- Covers the vacuum valve and ejector in a box on a robot's elbow.
- It closes a sheet-metal tray, 192 mm long, 143 wide and 116 high, which has a floor, two end walls and a lip along the top of each end. Top and both long sides are open.
- M4 threads in the lips: a 166 x 110 mm rectangle about the tray's centre.
- Hoses and cables leave through the end walls and stay connected when the lid comes off.
- No load but handling and the arm's movement. Dusty hall. 300 a year.

Three open sides in a row make a U: one top and two legs, from a single blank with two bends. It lifts straight off, and because it leaves the end walls alone, no hose has to be undone.

DC01 sheet of 2 mm bends cleanly to an inner radius of 2 mm and is stiff enough to need no flanges. Outside, the lid measures 192 x 150 x 118 mm. That rests the top on the tray's lips and brings the legs down level with its floor. Inside it is 146 mm wide, so each leg has 1.5 mm beside the tray for bending error and paint. The gap lets dust in, which I accept for a lid that goes on easily.

Four 5 mm holes give the M4 screws 1 mm of play. The blank is cut by laser; after bending, the lid is tumbled to take off sharp edges, then powder coated.

The model, in build123d:

```python
"""Valve lid."""

from collections import namedtuple
from build123d import *

def corners(a, b, centre=(0, 0)):
    return [(centre[0] + u * a / 2, centre[1] + v * b / 2) for u, v in ((1, 1), (-1, 1), (-1, -1), (1, -1))]


def top(z, x=0, y=0):
    return Plane((x, y, z), x_dir=(1, 0, 0), z_dir=(0, 0, 1))


Bolts = namedtuple("Bolts", "m length places")
VALVE_BOX = (192, 150, 118)
BOX_T = 2
LID_BOLTS, LID_HOLE = Bolts(4, 8, corners(166, 110)), 5
DOWN = (Align.CENTER, Align.CENTER, Align.MAX)


def sink(on, places, d, depth, above=0):
    """Flat-bottomed holes into a face; above clears what stands over it."""
    with Locations(on.offset(above)):
        with Locations(*places):
            Cylinder(d / 2, depth + above, align=DOWN, mode=Mode.SUBTRACT)


def strip(outer, inner, bends, thickness, width, on):
    """A bent strip from the corners of its two faces; bends: for each corner, whether the outer list is the outside of the bend."""
    with BuildSketch() as profile:
        Polygon(*outer, *inner[::-1], align=None)
        for a, b, outside in zip(outer[1:-1], inner[1:-1], bends):
            for corner, radius in ((a, 2 if outside else 1), (b, 1 if outside else 2)):
                fillet(profile.vertices().sort_by_distance((*corner, 0))[0], radius * thickness)
    extrude(on * profile.sketch, width / 2, both=True)


def mirrored(half):
    return [(-x, y) for x, y in half[::-1]] + half


t, a, h = BOX_T, VALVE_BOX[1] / 2, VALVE_BOX[2]
with BuildPart() as lid:
    strip(mirrored([(a, h), (a, 0)]), mirrored([(a - t, h - t), (a - t, 0)]), (True, True), t, VALVE_BOX[0], Plane.YZ)
    sink(top(h), LID_BOLTS.places, LID_HOLE, t)

result = lid.part
```
